Design the removable floor of a drone's battery box, one per craft, 25 a year. The battery, 175 x 65 mm, lies on it; heights are from the battery's underside, widths from the centreline, lengths from the middle of the 190 mm box.

The box is open below. Its side walls run from 39.1 to 41.1 mm and end 0.3 mm up. Outside each wall a bead reaches 43.2 mm, with its top 6 mm up. Above that the box widens to 45 mm, starting 13.5 mm up. The floor slides on from the front.

At the rear, two blocks stop the battery. They begin 87.5 mm back, their undersides are level with the battery's, and they have pilot holes for 2.9 x 9.5 mm tapping screws, 91.25 mm back and 32.5 mm to each side. A 25 mm strap runs lengthwise round box and floor, and must touch the battery's front face, 87.5 mm ahead.

A hard landing presses the battery down with 84 N.

The load wants support along both sides, and the floor has to slide, so each side gets a full-length hook over the box's bead. A moulding tool won't pay at 25 a year; it is printed in PA12 powder.

The floor is 190 x 90 mm and 2 mm thick. With 42 N on each hook, bending at the middle is 42 x (42.3 - 16.25) = 1,094 N mm, or about 9 MPa over 175 mm of length, low for this nylon.

The sides are 1.5 mm thick and rise 9 mm above the floor, well under the box's shoulder. Their hooks reach in to 41.4 mm and rest on the bead's top at 6 mm. Inside each box wall stands a guide 3 mm high. With the hook it holds the wall with 0.3 mm of play on each side, so the walls can't spread or fold in.

The hooks' undersides are 6.5 mm above the floor. From the blocks' undersides to the bead's top is 6 mm, so a gap of 6 mm between floor and hook would leave no upright play at the rear. Powder-printed parts are easily 0.2 mm out, box and floor together 0.4 mm, and the floor could jam in its last 7.5 mm of travel. With 0.5 mm of play, 0.1 mm is left even then. The hooks are still 1 mm thick at their tips, and under load the floor settles up to 0.5 mm before they rest on the beads.

The guides stop short of the rear blocks. There two 3.4 mm holes take the screws that stop the sliding. A notch at the front, 7.5 x 27 mm, lets the strap reach the battery.

The part in build123d (millimetres):

```python
"""Box lid. The battery's floor. It slides on from the front, each wall of the box between a hook and a guide, and is screwed to the battery's stops.
z = 0 is the top of the box's roof, 62 mm above the battery's underside; x points forward."""

from build123d import *

M3_CLEAR = 3.4
BOX_L = 190
BOX_W = 90
BOX_H = 64
BOX_WALL = 2
BOX_STEP = 3.9
LID_H = 11
LID_WALL = 1.5
HOOK_H = 3
LID_PLAY = 0.3
HOOK_PLAY = 0.5  # upright, between the hooks and the box's beads
BATTERY = (175, 65, 58)
LID_GUIDE_H = 3
LID_SCREWS = [(-(BOX_L + BATTERY[0]) / 4, side * BATTERY[1] / 2) for side in (1, -1)]
STRAP_W = 25
DOWN = (Align.CENTER, Align.CENTER, Align.MAX)


def outline(corners):
    """A face through corners (x, y, radius), each rounded by its radius."""
    area = sum(a[0] * b[1] - b[0] * a[1] for a, b in zip(corners, [*corners[1:], corners[0]]))
    with BuildSketch() as sketch:
        Polygon(*[(x, y) for x, y, _ in (corners if area > 0 else corners[::-1])], align=None)
        for x, y, radius in corners:
            if radius:
                fillet(sketch.vertices().sort_by_distance((x, y, 0))[0], radius)
    return sketch.sketch


def across(half):
    """A section from its right half, (y, z) each."""
    return outline([*[(y, z, 0) for y, z in half], *[(-y, z, 0) for y, z in reversed(half)]])


def strap_notch():
    """Lets the strap bear on the battery's front face."""
    with BuildSketch() as notch:
        with Locations((BOX_L / 2, 0)):
            RectangleRounded(BOX_L - BATTERY[0], STRAP_W + 2, 0.8)
    return notch.sketch


side, top, floor = BOX_W / 2, LID_H - BOX_H, BOX_WALL - BOX_H
inner, hook = side - LID_WALL, side - BOX_STEP + LID_PLAY
with BuildPart() as lid:
    with BuildSketch(Plane.YZ):
        add(across([(side - 1, -BOX_H), (side, 1 - BOX_H), (side, top), (inner, top), (hook, top - 1.5), (hook, top - HOOK_H + HOOK_PLAY), (inner, top - HOOK_H + HOOK_PLAY), (inner, floor)]))
    extrude(amount=BOX_L / 2, both=True)
    with BuildSketch(Plane.XY.offset(floor)):
        with Locations(*[((BOX_L - BATTERY[0]) / 4, hand * (side - BOX_STEP - BOX_WALL - LID_PLAY - LID_WALL / 2)) for hand in (1, -1)]):
            SlotOverall((BOX_L + BATTERY[0]) / 2 - 2 * LID_PLAY, LID_WALL)
    extrude(amount=LID_GUIDE_H)
    extrude(strap_notch(), amount=-BOX_H, mode=Mode.SUBTRACT)
    with Locations(*LID_SCREWS):
        Cylinder(M3_CLEAR / 2, BOX_H, align=DOWN, mode=Mode.SUBTRACT)

result = lid.part
```
